- A doffing trolley carries its trays on four studs. This piece holds one of them beyond the end of a frame tube.
- Datum: middle of the tube's closed end, a flat steel face 20 mm square.
- Stud: vertical M8 shank, 22 mm out from that face and on the tube's centre line.
- The tray's floor rests on this piece and on the tube, so both tops must be level, 10 mm above the datum.
- An M8 lock nut, 13 mm across flats, is tightened from below.
- Load: 170 N down at the stud, from tubes and a leaning hand.
- Indoors, painted with the frame. 200 a year.

This is a short cantilever, so the root decides its thickness. The moment there is 170 × 22 = 3,740 N mm. A plate 20 mm wide and 4 mm thick has a section modulus of 53 mm³, which gives 70 MPa, well inside S235.

The width follows the tube, so the weld runs across the whole end face and the sides stay flush. Mild steel welds to the frame and takes the same paint.

A flat blank cut by laser is enough; it needs no bend. It is 42 mm long, with a 9 mm hole for the stud. That leaves 15.5 mm of plate beyond the hole and a seat for the nut. The outer corners are rounded to 5 mm, since hands reach under the tray.

The part in CadQuery (millimetres):

```python
"""Top tab. The middle of the tube's closed end lies at (0, -142, -6); the stud stands toward -y from it, and z = 0 is the plate's underside."""

import cadquery as cq

CLEAR = {3: 3.4, 4: 4.5, 5: 5.5, 6: 6.6, 8: 9, 10: 11}
TUBE = 20
WIDTH = 280
OUTER = WIDTH / 2
TOP_BOW_X = 360
TOP_TAB_END = -184
LUG_T = 4
SHEET_T = 2
STUDS = [(TOP_BOW_X, -164), (TOP_BOW_X, 2), (732, -136), (732, 70)]

tab = (
    cq.Workplane("XY")
    .polyline([
        (-TUBE / 2, -OUTER - SHEET_T),
        (-TUBE / 2, TOP_TAB_END),
        (TUBE / 2, TOP_TAB_END),
        (TUBE / 2, -OUTER - SHEET_T),
    ])
    .close()
    .extrude(LUG_T)
    .edges("|Z and <Y")
    .fillet(5)
    .cut(cq.Workplane("XY").center(0, STUDS[0][1]).circle(CLEAR[8] / 2).extrude(LUG_T))
)

result = tab
```
